A palletizing cell stands on a welded steel plinth. This part is the crosswise member at its rear; pallets are pushed against its front face. The datum is its middle, at mid-height.

- Two fore-and-aft rails, 80 wide and 180 high, are welded to the front face, centred 335 mm either side.
- A 12 mm deck plate lies 90 mm above the datum. The floor is 98 mm below it.
- With a 6 mm closing plate on each end, the member is 1,540 mm long.
- Outrigger beams, bolted under the deck's overhang, begin 151 mm behind the front face.
- Two signal leads cross it fore and aft, 90 mm to one side of the middle at mid-height, in bushes for 22 mm holes.
- A truck may push with 1 kN on an outrigger, 1,130 mm from the middle.
- Dry hall; the welded plinth is coated.
- 200 a year.

The push bends this member where it leaves the rails, 375 mm from the middle: 1,000 × 755 = 755 N m about the vertical. A closed section also takes the twist from beams that hang behind it, so I use rectangular tube, 150 × 180 × 4 mm in S235. Its section modulus that way is about 128,000 mm³, which gives 6 MPa. Strength doesn't set the size: 180 mm matches the rails, and 150 mm fills the depth up to the beams with 1 mm to spare. The 4 mm wall welds easily to rails and end plates.

Tube of 150 × 180 mm isn't a stock size, so it is made of two channels, pressed from 4 mm sheet and butt-welded along the middle of the top and the underside, where the push hardly stresses the seams. The upper seam is ground flush for the deck. The channels are 1,528 mm long, which leaves 6 mm at each end for the plates. A 22 mm hole in the front and rear walls lets the leads straight through. A 12 mm hole in the underside drains it, since the lead holes sit at mid-height and would leave liquid inside.

The model, in OpenSCAD:

```openscad
// Wing tube.

$fn = 96;

DECK_Z = 200;
DECK_T = 12;
GROUND_GAP = 8;
WING_W = 150;
WING_SPAN = 1540;
FRAME_H = DECK_Z - DECK_T - GROUND_GAP;
FRAME_WALL = 4;
END_PLATE_T = 6;
WING_TUBE_L = WING_SPAN - 2 * END_PLATE_T;
SENSOR_WINDOW = 22;
VENT_HOLE = 12;
DECK_HOLE_AT = [-290, -90];
eps = 0.1;

module rounded_rect(w, h, r) {
    offset(r = r)
        square([w - 2 * r, h - 2 * r], center = true);
}

module box_section(w, h, wall) {
    difference() {
        rounded_rect(w, h, 2 * wall);
        rounded_rect(w - 2 * wall, h - 2 * wall, wall);
    }
}

// Goes down from z = 0
module hole(d, depth) {
    translate([0, 0, -depth])
        cylinder(d = d, h = depth + eps);
}

difference() {
    rotate([90, 0, 0])
        linear_extrude(height = WING_TUBE_L, center = true)
            box_section(WING_W, FRAME_H, FRAME_WALL);

    translate([0, 0, -FRAME_H / 2])
        rotate([180, 0, 0])
            hole(VENT_HOLE, FRAME_WALL + 1);

    // for the two signal leads
    for (side = [-1, 1])
        translate([side * WING_W / 2, DECK_HOLE_AT[1], 0])
            rotate([0, 90 * side, 0])
                hole(SENSOR_WINDOW, FRAME_WALL + 1);
}
```
